Two blue lamps sit behind a black face plate, and we want them to show as two sharp blue dots, flush with the plate. Design what carries the light across, as one piece. Yearly need: 100,000.

Measure from the product's upright axis, with the face toward −y and heights from the shell's seam. The plate has two 2.1 mm holes along y at x=±10.3, z=13.6. Its outer face there is part of a 39 mm radius round the axis and leans back about 7°; the plate is 1.2 mm thick. The lamps shine through 3.4 mm holes in a black mask that ends at y=−33. The shell behind the plate has an opening 31 mm wide and 9.8 mm high, centred on the eyes. A fingertip may push on the dots.

A clear path of about 4 mm is all the light needs, so two short pins do it. Blue acrylic is clear, cheap to mould and takes a polished surface.

Each pin is 2.0 mm across at its collar, 0.05 mm clear of its hole all round, and its tip follows the plate's curve so it ends flush. A bar 24 mm long, 3.4 mm high and 1.2 mm thick joins the pins, so both eyes go in together and at the right pitch. It passes easily through the shell's opening.

Collars of 3 mm round the pins butt against the back of the plate. They set the depth and give the glue a place away from the visible tips. That glue has to carry a fingertip's push.

The back is one flat face at y=−33.3, 0.3 mm off the mask. All the shape therefore lies in one polished half of the mould. Straight sides would drag and scuff as they leave it, so the pins, collars and bar have 1° of draft, narrowing toward the tips: a pin that is 2.0 mm across at its collar ends only about 0.04 mm smaller.

The part in build123d (millimetres):

```python
"""Eye lens. A light guide: two pins on a bar carry the lamps' light to the visor's face."""

from functools import cache
from math import cos, radians, sin, tan
from build123d import *

BODY_R = 40
DRAFT = 1
RIB = 1.2  # ribs and light walls
DOME_ARCS = ((126, 9), (17, 63), (26, 86.5))  # flank, shoulder, crown: radius, and the slope at which each ends
VISOR_T = 1.2
EYE_PITCH, EYE_Z, EYE_D = 20.6, 13.6, 2
LENS_BACK_Y = -33.3
LENS_SEAT_Y = -36.4  # the visor's back at the eyes, where pins and collars have their nominal size
LENS_BAR_H = 3.4
LENS_COLLAR_D = 3


def lean(height, angle=DRAFT):
    """How far a wall leans over that height."""
    return height * tan(radians(angle))


def polar(radius, bearing):
    return radius * cos(radians(bearing)), radius * sin(radians(bearing))


EYES = [(side * EYE_PITCH / 2, EYE_Z) for side in (1, -1)]


@cache
def dome_body(inset=0, below=0):
    """The solid under the dome's skin, or under a surface that far inside it; it may run on below the seam."""
    with BuildPart() as body:
        with BuildSketch(Plane.XZ):
            with BuildLine() as skin:
                at, slope = Vector(BODY_R, 0), DRAFT
                for radius, end in (*DOME_ARCS, (None, 90)):
                    radius = radius or at.X / cos(radians(slope))
                    centre = at - Vector(polar(radius, slope))
                    arc = CenterArc(centre, radius - inset, slope, end - slope)
                    at, slope = centre + Vector(polar(radius, end)), end
                foot = Vector(BODY_R, 0) - Vector(polar(inset, DRAFT))
                skirt = [foot + (lean(below), -below)] if below else []
                Polyline(foot, *skirt, (0, foot.Y - below), arc @ 1)
            make_face()
        revolve(axis=Axis.Z)
    return body.part


def eye_pins(diameter):
    """Drafted round pins from the lens's back out through the dome, that diameter where they meet the visor's back."""
    r, length, seat = diameter / 2, BODY_R / 4, LENS_BACK_Y - LENS_SEAT_Y
    with BuildPart() as pins:
        with Locations(*[(x, LENS_BACK_Y, z) for x, z in EYES]):
            Cone(r + lean(seat), r - lean(length - seat), length, rotation=(90, 0, 0), align=(Align.CENTER, Align.CENTER, Align.MIN))
    return pins.part


back = Plane.XZ.offset(-LENS_BACK_Y)
with BuildPart() as collars:
    add(eye_pins(LENS_COLLAR_D))
    add(dome_body(VISOR_T), mode=Mode.INTERSECT)
with BuildPart() as lens:
    add(eye_pins(EYE_D))
    add(dome_body(), mode=Mode.INTERSECT)
    add(collars.part)
    with BuildSketch(back):
        with Locations((0, EYE_Z)):
            SlotOverall(EYE_PITCH + LENS_BAR_H, LENS_BAR_H)
    extrude(amount=RIB, taper=DRAFT)

result = lens.part
```
